A welding arm hangs from a boom on top of a steel column. The column's head widens toward the arm to meet a long bolted joint. This piece is a side wall of that head, and two are used per column. Heights (z) count from the floor, y from the column's axis, with the arm toward −y.

Requirements:
- Stand on the column's 12 mm side wall, which ends at z = 2,530 and spans y = −180 to 220
- Carry the joint's plate, underside at z = 3,064.5, spanning y = −490 to 290
- Take, with its twin, a forward moment of 10 kN m
- Let a fitter's hand reach the cables that rise inside near y = 0, within 250 mm below the joint
- Dry hall, some spatter
- 120 a year

The wall has to grow from 400 mm deep to nearly the length of the joint. One flat plate of S235 does it, laser cut and welded in. I use 12 mm, to match the wall below edge to edge.

The back edge stays upright at y = 220. The front edge leans out by 28° to y = −464 at the top. That carries the support 284 mm toward the arm and leaves 26 mm of joint plate in front for the weld.

Stress is no issue. At the lower edge two plates 400 deep have 2 × 12 × 400² / 6 = 640,000 mm³, so 10 kN m gives 16 MPa even without front and back walls.

A 110 mm hole at y = 60, z = 2,915 lets a hand in to guide the cables, 150 mm below the joint. The cut edges are broken by 0.3 mm, as people touch them, and the plate is painted with the column.

The model, in build123d:

```python
"""Head side, drawn lying flat: x here is the brief's y, y is the height from the floor, and z runs through the thickness."""

import math
from collections import namedtuple
from build123d import *

MOUNT_Z = 3080
EDGE = 0.5  # chamfer on turned edges
EDGE_BREAK = 0.3
PITCH = {3: 0.5, 4: 0.7, 5: 0.8, 6: 1, 8: 1.25, 10: 1.5, 12: 1.75, 16: 2, 18: 1, 20: 2.5}  # ISO 261
TAP_DRILL = {3: 2.5, 4: 3.3, 5: 4.2, 6: 5, 8: 6.8, 10: 8.5, 12: 10.2, 16: 14, 18: 17, 20: 17.5}
Turned = namedtuple("Turned", "outside inside")  # steps (diameter, from z, to z); a cone has two diameters


def direction(way):
    return Vector(*(float(way[0] + "1") * (axis == way[1]) for axis in "XYZ"))


def point(way, level, at=(0, 0)):
    return Vector(*at[:"XYZ".index(way[1])], level, *at["XYZ".index(way[1]):])


def facing(way, level, at=(0, 0)):
    """The place on a face, with z out of it and x along the face's first coordinate."""
    return Location(Plane(point(way, level, at), x_dir=point(way, 0, (1, 0)), z_dir=direction(way)))


def rounded_outline(points):
    """A sketch through points (u, v) or (u, v, corner radius)."""
    with BuildSketch() as shape:
        with BuildLine():
            Polyline(*(p[:2] for p in points), close=True)
        make_face()
        for u, v, *radius in points:
            if radius:
                fillet(shape.vertices().sort_by_distance((u, v, 0))[0], radius[0])
    face = shape.sketch.face()
    return face if face.normal_at().Z > 0 else -face


def cutter(steps):
    """A body of revolution with steps (diameter, from z, to z)."""
    return Solid.revolve(half_section(Turned(steps, None), 0), 360, Axis.Z)


def drilled_depth(holes):
    return holes.depth + 2 * PITCH[holes.d] * (holes.kind == "tapped") if "tapped" in holes.kind else holes.depth


def drill(*patterns):
    """Takes hole patterns out of the piece being built."""
    cuts = []
    for holes in patterns:
        sink, mouth = holes.sink or (0, 0)
        steps = [(TAP_DRILL.get(holes.d), -drilled_depth(holes), -holes.depth), (holes.d, -holes.depth, -mouth), (sink, -mouth, 0)]
        hole = cutter([step for step in steps if step[1] < step[2]])
        cuts += [facing(holes.way, holes.level, at) * hole for at in holes.at]
    if cuts:
        add(cuts, mode=Mode.SUBTRACT)


def contour(steps, inside=False, edge=EDGE):
    """Points (radius, z) along the steps of a turned piece, with every outer corner chamfered."""
    side, points = -1 if inside else 1, []
    sizes = [d if isinstance(d, tuple) else (d, d) for d, _, _ in steps]
    for k, ((first, last), (_, start, end)) in enumerate(zip(sizes, steps)):
        before = side * (first - sizes[k - 1][1]) > 2 * edge if k else True
        after = side * (last - sizes[k + 1][0]) > 2 * edge if k + 1 < len(steps) else True
        points += [(first / 2 - side * edge, start), (first / 2, start + edge)] if before and first and edge else [(first / 2, start)]
        points += [(last / 2, end - edge), (last / 2 - side * edge, end)] if after and last and edge else [(last / 2, end)]
    return [p for k, p in enumerate(points) if not k or p != points[k - 1]]


def half_section(shape, edge=EDGE):
    inside = shape.inside or [(0, shape.outside[0][1], shape.outside[-1][2])]
    return Face(Wire.make_polygon([(r, 0, z) for r, z in contour(shape.outside, edge=edge) + contour(inside, True, edge)[::-1]]))


COLUMN_T = 12
COLUMN_Y = (-180, 220)
FLANGE_T = 20
PAD_T = 24.5
COLUMN_NECK = 2530
HEAD_FLARE = 28
BOOM_LOW = MOUNT_Z + PAD_T
COLUMN_TOP = BOOM_LOW - 2 * FLANGE_T
HEAD_NOSE = COLUMN_Y[0] - (COLUMN_TOP - COLUMN_NECK) * math.tan(math.radians(HEAD_FLARE))
HEAD_EYE = (60, 2915)
EYE_D = 110
outline = [(COLUMN_Y[0], COLUMN_NECK), (COLUMN_Y[1], COLUMN_NECK), (COLUMN_Y[1], COLUMN_TOP), (HEAD_NOSE, COLUMN_TOP)]
thick = COLUMN_T
openings = [(HEAD_EYE, EYE_D)]
drilled = ()
broken = True

with BuildPart() as plate:
    with BuildSketch():
        add(rounded_outline(outline))
        for at, d in openings:
            with Locations(at):
                Circle(d / 2, mode=Mode.SUBTRACT)
    extrude(amount=thick)
    if broken:
        chamfer(plate.faces().filter_by(Plane.XY).edges(), EDGE_BREAK)
    drill(*drilled)

result = plate.part
```
